Close the cable end of a vacuum gauge without screws showing; y runs from this part's outer face, z from the axis to the front, and the body may be 25 mm thick in all. The housing starts at y 2.4 as a 33 × 19 mm oval (sides R6.5, crowns R24.67) with 1.4 mm walls, thinned inside to 1.2 for 3.3 mm, pockets 0.6 deep at y 11 to 13.5 facing 7° and 151° either side of the front, and a back notch 17 wide to y 22.5 that must be covered. Flush in the face sits a socket 15.6 wide from z 1 to −8.5, its back corners bevelled 2.2 × 1.2, with a lip 10.8 wide up to z 2.6; a 1 mm pin enters at x ±9.4, z 3.5, and 3.3 mm light pipes at x ±10.6, z −1.7 have lugs 2.4 wide behind the face, frontward, that must not turn. A circuit board 28.2 wide lies behind them, from y 3.7 on and at z 1 to 2.6. Yearly need: 20,000.

Snap hooks hidden inside need a tough plastic that bends, so this is a PC-ABS moulding, with slides for the hooks' outer sides and catches.

- **Hooks:** four, 4 mm wide and 1.2 mm thick at the root. Each barb bends in by about 0.6 mm, corners included, at 8.7 mm from the root. Strain is 1.5 × 1.2 × 0.6 / 8.7² = 1.4%, acceptable for a brief snap. Play in the pocket is 0.08 mm.
- **Spigot:** four short pieces, clear of the socket, have 0.1 mm of play. A crush rib on each takes it up.
- **Tongue:** 22.5 mm wide and reaching y = 24, it overlaps the notch on every side. It stands 1.9 mm outside the oval and thins toward its tip for draft.
- **Face:** 2.4 mm thick, 2.2 at the rim, with 0.15 mm round the socket and 1.3 mm holes for the pin. Two posts beside each lug keep the light pipe from turning.

The part in CadQuery (millimetres):

```python
"""Cap."""

from math import copysign, cos, radians, sin, sqrt
import cadquery as cq

WIDTH, THICK, SIDE_R = 33, 19, 6.5
SIDE_X = WIDTH / 2 - SIDE_R
CROWN_R = (SIDE_X**2 + (THICK / 2) ** 2 - SIDE_R**2) / (THICK - 2 * SIDE_R)
WALL = 1.4
REBATE_WALL = 1.2
CATCH_Y = 11
PINHOLE_D = 1.3
CAP_T, SEAM = 2.2, 0.2
HOUSING_Y = CAP_T + SEAM
TONGUE_W, TONGUE_T = 22.5, 1.9
TONGUE_Y = 24  # end of the tongue
SPIGOT_ANGLES, SPIGOT_W, SPIGOT_L, SPIGOT_T = (21, 110), 3, 3, 1
HOOK_ANGLES, HOOK_W, HOOK_T, HOOK_INSET, HOOK_SLIM = (7, 151), 4, 1.2, 1.6, 0.1
BARB_W, BARB_H, BARB_L, BARB_PLAY = 3.6, 0.7, 2, 0.08
BARB_Y = CATCH_Y + BARB_PLAY
SETPOINT_X, SETPOINT_Z = 9.4, 3.5
PIPE_X, PIPE_Z, PIPE_D = 10.6, -1.7, 3.3
LUG_W = 2.4
LUG_PLAY = 0.25
POST = 1
POST_L = 2.5
DRAFT = 1
PLAY = 0.1
CRUSH_R = 0.4
RIB_H, RIB_LEAD, RIB_TAPER = 0.04, 1, 15  # crush ribs of the spigot
SOCKET_W, SOCKET_Z, LIP_W, BEVEL_W, BEVEL_H = 15.6, -8.5, 10.8, 2.2, 1.2
WINDOW_GAP = 0.15
EDGE = 0.3
BOARD_T = 1.6
BOARD_Z = 1
BOARD_TOP = BOARD_Z + BOARD_T
SIDES = (-1, 1)


def across(y):
    """A sketch plane square to the axis, facing +y."""
    return cq.Workplane(cq.Plane(origin=(0, y, 0), xDir=(-1, 0, 0), normal=(0, 1, 0)))


def mirrored(half):
    """The corners of a symmetric outline, from those of its right half."""
    return [*half, *[(-x, z) for x, z in reversed(half)]]


def oval_corner(inset):
    """Where the oval's crown runs into its side."""
    share = (SIDE_R - inset) / (CROWN_R - SIDE_R)
    return SIDE_X * (1 + share), (CROWN_R - THICK / 2) * share


def oval(y, inset=0):
    x, z = oval_corner(inset)
    return (
        across(y)
        .moveTo(x, -z)
        .threePointArc((WIDTH / 2 - inset, 0), (x, z))
        .threePointArc((0, THICK / 2 - inset), (-x, z))
        .threePointArc((inset - WIDTH / 2, 0), (-x, -z))
        .threePointArc((0, inset - THICK / 2), (x, -z))
        .close()
    )


def oval_arc(angle):
    """Centre and radius of the oval's arc that faces so many degrees off the front."""
    x, z = sin(radians(angle)), cos(radians(angle))
    if abs(x) < SIDE_X / (CROWN_R - SIDE_R):
        return 0, -copysign(CROWN_R - THICK / 2, z), CROWN_R
    return copysign(SIDE_X, x), 0, SIDE_R


def on_oval(y, angle, inset):
    """The place on the oval that faces so many degrees off the front; its y points outward."""
    x, z = sin(radians(angle)), cos(radians(angle))
    centre_x, centre_z, radius = oval_arc(angle)
    reach = radius - inset
    origin = (-centre_x - reach * x, y, centre_z + reach * z)
    return cq.Workplane(cq.Plane(origin=origin, xDir=(-z, 0, -x), normal=(0, 1, 0)))


def band(y, angle, width, outer, inner):
    """A straight-sided piece of the ring between two insets of the oval."""
    radius = oval_arc(angle)[2]
    x, r_out, r_in = width / 2, radius - outer, radius - inner
    z_out, z_in = sqrt(r_out**2 - x**2), sqrt(r_in**2 - x**2)
    return (
        on_oval(y, angle, radius)
        .moveTo(-x, z_out)
        .threePointArc((0, r_out), (x, z_out))
        .lineTo(x, z_in)
        .threePointArc((0, r_in), (-x, z_in))
        .close()
    )


def loft(start, end):
    return cq.Workplane(obj=cq.Solid.makeLoft([start.val(), end.val()]))


def both_sides(angles):
    return [s * angle for angle in angles for s in SIDES]


def crush_ribs(angles, y, length):
    """Slender ribs that bear in a seat of the housing, from y on, with a tapered lead-in before it."""
    ribs = cq.Workplane()
    for angle in both_sides(angles):
        inset = REBATE_WALL - RIB_H + CRUSH_R
        rib = on_oval(y, angle, inset).circle(CRUSH_R).extrude(length)
        lead = on_oval(y, angle, inset).circle(CRUSH_R).extrude(-copysign(RIB_LEAD, length), taper=RIB_TAPER)
        ribs = ribs.union(rib).union(lead)
    return ribs


cap = (
    oval(0)
    .extrude(CAP_T)
    .union(band(0, 180, TONGUE_W, -TONGUE_T, WALL).extrude(CAP_T))
    .faces("<Y")
    .edges()
    .fillet(EDGE)
)
notch = (
    across(CAP_T)
    .center(0, PIPE_Z - THICK / 2)
    .rect(SOCKET_W + 2 * WINDOW_GAP, THICK)
    .extrude(SEAM)
)
cap = cap.union(oval(CAP_T, 0.4).extrude(SEAM).cut(notch))

# Tongue over the housing's notch, slimmer at its tip for draft
cap = cap.union(
    loft(*[
        band(y, 180, TONGUE_W - 2 * slim, slim - TONGUE_T, -slim - WINDOW_GAP)
        for y, slim in ((CAP_T, 0), (TONGUE_Y, 0.25))
    ])
)

# Spigot in four parts, clear of board and socket, with a crush rib on each
for angle in both_sides(SPIGOT_ANGLES):
    spigot = loft(*[
        band(y, angle, SPIGOT_W - slim, REBATE_WALL + PLAY + slim, REBATE_WALL + PLAY + SPIGOT_T - slim / 3)
        for y, slim in ((HOUSING_Y, 0), (HOUSING_Y + SPIGOT_L, 0.1))
    ])
    cap = cap.union(spigot)
cap = cap.union(crush_ribs(SPIGOT_ANGLES, CAP_T + SPIGOT_L - RIB_LEAD, RIB_LEAD - SPIGOT_L))

# Posts under the board's front edge key the light pipes
posts = (
    across(HOUSING_Y)
    .pushPoints([
        (s * PIPE_X + t * (LUG_W + POST + 2 * PLAY) / 2, BOARD_Z - LUG_PLAY - POST / 2)
        for s in SIDES
        for t in SIDES
    ])
    .rect(POST, POST)
    .extrude(POST_L, taper=DRAFT)
)
cap = cap.union(posts)

# Four hooks, whose barbs spring out into pockets in the housing's wall
for angle in both_sides(HOOK_ANGLES):
    inset = HOOK_INSET + HOOK_T / 2
    hook = loft(*[
        on_oval(y, angle, inset).rect(HOOK_W - 2 * slim, HOOK_T - 2 * slim)
        for y, slim in ((HOUSING_Y, 0), (BARB_Y + BARB_L, HOOK_SLIM))
    ])
    barb = loft(*[
        on_oval(y, angle, inset).rect(BARB_W - 2 * slim, HOOK_T / 2 + rise, centered=(True, False))
        for y, slim, rise in ((BARB_Y, 0, BARB_H), (BARB_Y + BARB_L, HOOK_SLIM, -2 * HOOK_SLIM))
    ])
    cap = cap.union(hook).union(barb)

socket_half = [
    (SOCKET_W / 2 - BEVEL_W, SOCKET_Z),
    (SOCKET_W / 2, SOCKET_Z + BEVEL_H),
    (SOCKET_W / 2, BOARD_Z),
    (LIP_W / 2, BOARD_Z),
    (LIP_W / 2, BOARD_TOP),
]
window = across(0).polyline(mirrored(socket_half)).close().offset2D(WINDOW_GAP, "intersection").extrude(HOUSING_Y)
pinholes = (
    across(0)
    .pushPoints([(s * SETPOINT_X, SETPOINT_Z) for s in SIDES])
    .circle(PINHOLE_D / 2)
    .extrude(HOUSING_Y)
)
pipe_holes = (
    across(0)
    .pushPoints([(s * PIPE_X, PIPE_Z) for s in SIDES])
    .circle(PIPE_D / 2)
    .extrude(HOUSING_Y)
)
cap = cap.cut(window).cut(pinholes).cut(pipe_holes)

result = cap
```
